This is the white cover round the lower half of a robot's fogging module, 800 a year. Heights are above the floor; the front faces -y.

It hangs on a shelf whose top is at 541, with M4 nuts at (±160, ±95), and must lift off upward past a tank 292 mm square and a strap 339 (x) × 100 (y). The upper cover, 368 square with 75 mm corners, sides bulged to a radius of 830 mm and a 3 mm wall, stands on it with its foot at 538 and must not shift.

Front: a keypad, 172 × 86, centred at 448. Rear: a service opening, 260 × 122, centred at 465, whose door takes M3 screws at x = ±100, heights 398 and 532, removed often. A 17 mm drain coupling stands in the rear wall at x = -70, height 354.7, and stays put when the cover lifts.

Inside at 334 to 338 lies a plate 461 wide, with 90.5 mm corners and sides bulged to a radius of 880.5 mm. A scanner below reaches up to 320. Stay within the 500 mm base.

One ABS moulding can hold the keypad, the door and the cover above in register, so I make it a single shell with a 3.5 mm wall.

The foot is a flange 470 mm wide, to pass round the plate. It starts at 322, 2 mm above the scanner. Above it the wall steps in to 404 mm, with a 2 mm blend between the two.

The top has a groove 6 mm deep for the upper cover's wall, with about 0.3 mm of play on each side, so that cover locates itself. Inside the groove the roof is open for tank and strap. Only four lugs reach in to the shelf's nuts, and they end 4 mm short of the tank.

The drain's notch is 22 mm wide and open below, so the housing lifts off over the coupling. Its flanks lean 4 degrees for the mould's shut-off. The door's screws get 4 mm holes for M3 inserts, as threads in ABS would wear. Shallow grooves mark the front corners.

CAD program (build123d, mm):

```python
"""Lower housing."""

import functools
import math
from build123d import *

FLANGE = (235, 95, 885)
HOUSING = (202, 82, 850)
BODY = (184, 75, 830)
WALL, HOUSING_WALL = 3, 3.5
DRAFT = math.tan(math.radians(0.6))  # upright walls lean this much
SHUT_OFF = 4  # degrees; seams and notches lean so much where a mould's halves shut on each other
KNEE_R = 8  # blend at the foot of the flange's bevel
FLUTE = 0.8  # depth of the grooves in the front corners
FLANGE_Z, FLANGE_BEVEL_Z, FLANGE_TOP, FLANGE_IN = 322, 360, 384, 14
NOTCH_Z, NOTCH_STEP, SHOULDER_R = 370, (137, 153), 5
HOUSING_TOP, SEAT_DEPTH = 544, 6
HOUSING_BLEND = 2  # radius between housing and flange
GRILLE, GRILLE_X, GRILLE_Z = (27, 2), 176.5, range(410, 487, 4)  # fine grooves in the housing's front corners
KEYPAD = (172, 86, 10, 448)
DOOR = (260, 122, 10, 465)
DOOR_SCREWS = [(x, z) for x in (-100, 100) for z in (398, 532)]
FLOOR_Z = 62
FLOOR_T = 4
PILLAR_L = 200
TOP_T = 3
FLOOR_TOP = FLOOR_Z + FLOOR_T
TOP_Z = FLOOR_TOP + PILLAR_L
TOP_FACE = TOP_Z + TOP_T
POST_L = 65
PLATE_Z = TOP_FACE + POST_L
PLATE_T = 4
PLATE_TOP = PLATE_Z + PLATE_T
CHAMBER_Z = PLATE_TOP + 10
CHAMBER_FLOOR = CHAMBER_Z + WALL
FLUID_BORE = 7
DRAIN_X = -70
DRAIN_Z = CHAMBER_FLOOR + FLUID_BORE / 2 + 0.2  # height of the drain coupling's axis
DRAIN_NOTCH = 22
HOUSING_LUGS = [(x, y) for x in (-160, 160) for y in (-95, 95)]
CLEAR = {3: 3.4, 4: 4.5, 5: 5.5, 6: 6.6}


def plan(outline, inset=0, z=0):
    """A rounded square with bulged sides, set in from its outline."""
    half, corner, side = (size - inset for size in outline)
    back = side - half
    centre = (math.sqrt(2 * (side - corner) ** 2 - back ** 2) - back) / 2
    a = centre * side / (side - corner)
    b = math.sqrt(side ** 2 - a ** 2) - back
    with BuildSketch(Plane.XY.offset(z)) as sketch:
        with BuildLine():
            for turn in range(0, 360, 90):
                start, knee, end = (Vector(p).rotate(Axis.Z, turn) for p in ((b, -a), (b, a), (a, b)))
                RadiusArc(start, knee, -side)
                RadiusArc(knee, end, -corner)
        make_face()
    return sketch.sketch


def drum(outline, *rows, rounds=()):
    """A solid through rows of (height, inset); rounds are (height, radius) of its rounded edges."""
    with BuildPart() as solid:
        loft([plan(outline, inset, z) for z, inset in rows], ruled=True)
        for z, radius in rounds:
            fillet(solid.edges().filter_by(lambda e: abs(e.start_point().Z - z) + abs(e.end_point().Z - z) < 0.01), radius)
    return solid.part


def port(size, y, grow=0, x=0, depth=40, draft=0):
    """The prism of a port, from the plane y toward the robot's middle; draft widens it on the way."""
    width, height, radius, z = size
    with BuildPart() as solid:
        for along, more in ((y, grow), (y - math.copysign(depth, y), grow + depth * math.tan(math.radians(draft)))):
            with BuildSketch(Plane.XZ.offset(-along)):
                with Locations((x, z)):
                    RectangleRounded(width + 2 * more, height + 2 * more, radius + more)
        loft(ruled=True)
    return solid.part


def stepped(levels, steps, radius, rise=0):
    """All that lies below a line which steps from its middle level to its side level."""
    middle, side = (z + rise for z in levels)
    with BuildPart() as solid:
        with BuildSketch(Plane.XZ) as sketch:
            right = [(steps[0], middle), (steps[1], side), (400, side), (400, -100)]
            Polygon(*right[::-1], *[(-x, z) for x, z in right], align=None)
            fillet(sketch.vertices().filter_by(lambda v: abs(v.X) < 300), radius)
        extrude(amount=400, both=True)
    return solid.part


def on_rear(outline, inset, x, z, lean):
    """A place on a cover's rear wall, with its z pointing out; lean is 1 where the wall narrows upward, and -1 where it widens."""
    radius = outline[2] - inset
    return Pos(0, outline[0] - outline[2], z) * Rot(0, 0, -math.degrees(math.asin(x / radius))) * Pos(0, radius) * Rot(lean * math.degrees(math.atan(DRAFT)) - 90, 0, 0)


@functools.cache
def housing_skin(inset):
    foot, top = FLANGE_BEVEL_Z, HOUSING_TOP - min(inset, WALL)
    return drum(HOUSING, (foot, inset), (top, inset + DRAFT * (top - foot)), rounds=[(top, max(4 - inset, 1))])


def flange_skin(inset):
    """The flange with the notch that runs between its two shoulders; inside, the notch's corners are rounded too."""
    knee, top = FLANGE_BEVEL_Z - inset / 2, FLANGE_TOP - inset
    rounds = [(knee, KNEE_R - inset)] if inset else [(top, SHOULDER_R), (knee, KNEE_R)]
    with BuildPart() as solid:
        add(drum(FLANGE, (FLANGE_Z, inset), (knee, inset + DRAFT * (knee - FLANGE_Z)), (top, FLANGE_IN + inset * 0.7), rounds=rounds))
        slope = (FLANGE_TOP - NOTCH_Z) / (NOTCH_STEP[1] - NOTCH_STEP[0])
        steps = (NOTCH_STEP[0] + inset / 2, NOTCH_STEP[1] + inset / 2 + 10)
        add(stepped((NOTCH_Z, FLANGE_TOP + 10 * slope), steps, 12 + inset, -inset), mode=Mode.INTERSECT)
        if inset:
            fillet(solid.edges().filter_by(Axis.Y).group_by(Axis.Z)[-1], SHOULDER_R)
            fillet(solid.edges().filter_by_position(Axis.Z, NOTCH_Z - inset - 1, FLANGE_TOP).filter_by(Axis.Y, reverse=True), SHOULDER_R - inset)
    return solid.part


def seat_ring(grow):
    """The groove in which the upper body stands, or the rib under it."""
    z = HOUSING_TOP - SEAT_DEPTH - grow
    with BuildPart() as ring:
        add(drum(BODY, (z, -0.3 - grow), (HOUSING_TOP, -0.6 - grow)))
        add(drum(BODY, (z, WALL + 0.3 + grow), (HOUSING_TOP, WALL + 0.6 + grow)), mode=Mode.SUBTRACT)
    return ring.part


def flanged_skin(inset):
    """Housing and flange as one: blended where they meet, and chamfered behind that to keep the wall even."""
    wall = housing_skin(inset)
    with BuildPart() as solid:
        add([flange_skin(inset), wall])
        low = solid.edges().filter_by_position(Axis.Z, NOTCH_Z - inset - 1, FLANGE_TOP + 1)
        root = low.filter_by(lambda e: wall.is_inside(e @ 0.5, 0.01))
        if inset:
            chamfer(root, HOUSING_BLEND)
        else:
            fillet(root, HOUSING_BLEND)
    return solid.part


@functools.cache
def housing_room():
    rib = seat_ring(WALL)
    with BuildPart() as room:
        add(flanged_skin(HOUSING_WALL))
        add(rib, mode=Mode.SUBTRACT)
        fillet(room.edges().group_by(Axis.Z, tol_digits=2)[-1].filter_by(lambda e: rib.is_inside(e @ 0.5, 0.01)), WALL / 2)
    return room.part


HOUSING_OPENING, INSERT = 10, (4, 4)  # inset of the opening under the upper body; M3 heat-set insert


def housing_opening():
    """It passes tank and strap, and leaves four lugs that are screwed to the shelf."""
    with BuildSketch(Plane.XY.offset(HOUSING_TOP)) as sketch:
        add(plan(BODY, HOUSING_OPENING))
        with Locations(*[(x + math.copysign(15, x), y) for x, y in HOUSING_LUGS]):
            SlotCenterToCenter(30, 20, mode=Mode.SUBTRACT)
    return sketch.sketch


def drain_notch():
    """It is open below, so that the housing lifts off over the drain coupling."""
    flank = Vector(DRAIN_NOTCH / 2, 0).rotate(Axis.Z, SHUT_OFF)
    foot = flank.X + (DRAIN_Z + flank.Y - FLANGE_Z) * math.tan(math.radians(SHUT_OFF))
    left, right = ([(DRAIN_X + s * flank.X, DRAIN_Z + flank.Y), (DRAIN_X + s * foot, FLANGE_Z)] for s in (-1, 1))
    with BuildPart() as notch:
        with BuildSketch(Plane.XZ.offset(-FLANGE[0] - 5)):
            with BuildLine():
                Polyline(*left, *right[::-1])
                ThreePointArc(right[0], (DRAIN_X, DRAIN_Z + DRAIN_NOTCH / 2), left[0])
            make_face()
        extrude(amount=20)
    return notch.part


DOOR_INSERTS = [on_rear(HOUSING, DRAFT * (z - FLANGE_BEVEL_Z), x, z, 1) for x, z in DOOR_SCREWS]


def keypad_port():
    return port(KEYPAD, -HOUSING[0] - 2, grow=0.5, draft=-1, depth=20)


def housing_moulding():
    with BuildPart() as grilles:
        with BuildSketch(Plane.XZ):
            with Locations(*[(x, z) for x in (-GRILLE_X, GRILLE_X) for z in GRILLE_Z]):
                Rectangle(*GRILLE)
        extrude(amount=HOUSING[0])
        add(housing_skin(FLUTE), mode=Mode.SUBTRACT)
    with BuildPart() as housing:
        add(flanged_skin(0))
        add(housing_room(), mode=Mode.SUBTRACT)
        add(seat_ring(0), mode=Mode.SUBTRACT)
        extrude(housing_opening(), -WALL, mode=Mode.SUBTRACT)
        with Locations(*[(x, y, HOUSING_TOP) for x, y in HOUSING_LUGS]):
            Hole(CLEAR[4] / 2, WALL)
        add([keypad_port(), port(DOOR, HOUSING[0] + 2, grow=0.3, draft=-1, depth=20), drain_notch(), grilles.part], mode=Mode.SUBTRACT)
    return housing.part


with BuildPart() as housing:
    add(housing_moulding())
    with Locations(*DOOR_INSERTS):
        Cylinder(INSERT[0] / 2, 3 * HOUSING_WALL, mode=Mode.SUBTRACT)

result = housing.part
```
